- Closes the cable bay of a robot's base and carries its plugs.
- Datum: centre of the bay's window, z outward, y down when mounted.
- Bay: flat face 215 x 122 mm, window 184 x 92 mm, M5 threads at x = −88, 0, 88 and y = ±54, under a gasket squeezed to 0.8 mm.
- Power connector, size 16B, upright at (−58, 0): opening 86 x 35 mm, four M4 on 103 x 32 mm.
- Signal connector, size 10B, upright at (−10, 0): opening 65 x 35 mm, four M4 on 83 x 32 mm.
- Air union, M12 x 1, at (21, −22), screwed into the panel with no nut behind it.
- Earth screw, M5, on the inner side at (18, 30).
- Circuit board 7 mm behind the panel, centred at (58, 0), on four 4.2 mm press-in standoffs, 52 x 64 mm apart.
- Learners plug and unplug it often. IP54; 300 a year.

This is a flat plate full of openings, so it is laser-cut from mild steel, with no tool to pay for at 300 a year. It measures 212 x 120 mm and stays on the bay's machined face.

Thickness comes from the threads. At 5 mm the plate takes the full 4 mm that the M4 screws reach into it, 4 / 0.7 = 5.7 turns, so the connectors screw straight into the plate and need no nuts behind it. The same thickness holds the M5 earth screw and grips the pressed standoffs. It also keeps the plate flat between screws up to 108 mm apart, so that the gasket is squeezed evenly.

The laser cuts the outline and the large openings. The threads and standoff holes are made in a jig, because they need truer sizes. The plate is tumbled to take off sharp edges, then powder coated with its threads and standoff holes plugged, because the coat would narrow them. The earth connection needs a bare spot on the inner face.

CAD program (CadQuery, mm):

```python
"""Connector panel. Z = 0 is its inner face, 0.8 outside the bay's face."""

import cadquery as cq

CLEARANCE = {3: 3.4, 4: 4.5, 5: 5.5, 6: 6.6, 8: 9, 10: 11}


def corners(width, height):
    return [(i * width / 2, j * height / 2) for i in (-1, 1) for j in (-1, 1)]


PANEL_W, PANEL_H, PANEL_T, PANEL_R = 212, 120, 5, 8
PANEL_SCREWS = [(x, y) for x in (-88, 0, 88) for y in (-54, 54)]
SIGNAL_SOCKET = ((64, 34), corners(83, 32))  # size 10B: holes 83 x 32, cut-out 65 x 35
LARGE_PLUG = ((85, 34), corners(103, 32))  # size 16B: holes 103 x 32, cut-out 86 x 35
PANEL_PLUGS, PANEL_SOCKETS = (LARGE_PLUG, SIGNAL_SOCKET), [cq.Plane((x, 0, PANEL_T), (0, 1, 0), (0, 0, 1)) for x in (-58, -10)]
PANEL_AIR = (21, -22)
PANEL_EARTH = (18, 30)
BOARD_POST = (4.2, 12)
BOARD = (58, 0)
BOARD_SCREWS = corners(52, 64)

AIR_UNION_D = 12  # tapped M12 x 1, drawn plain
BOARD_HOLES = [(BOARD[0] + x, BOARD[1] + y) for x, y in BOARD_SCREWS]

panel = (
    cq.Workplane("XY")
    .box(PANEL_W, PANEL_H, PANEL_T, centered=(True, True, False))
    .edges("|Z").fillet(PANEL_R)
    .faces(">Z").workplane(origin=(0, 0, PANEL_T))
    .pushPoints(PANEL_SCREWS).hole(CLEARANCE[5])
    .pushPoints(BOARD_HOLES).hole(BOARD_POST[0])
    .pushPoints([PANEL_AIR]).hole(AIR_UNION_D)
    .pushPoints([PANEL_EARTH]).hole(5)
)

for (tail, screws), socket in zip(PANEL_PLUGS, PANEL_SOCKETS):
    cutout = (
        cq.Workplane(socket)
        .rect(tail[0] + 1, tail[1] + 1)
        .extrude(-PANEL_T)
        .edges("|Z").fillet(3)
    )
    threads = cq.Workplane(socket).pushPoints(screws).circle(4 / 2).extrude(-PANEL_T)
    panel = panel.cut(cutout).cut(threads)

result = panel
```
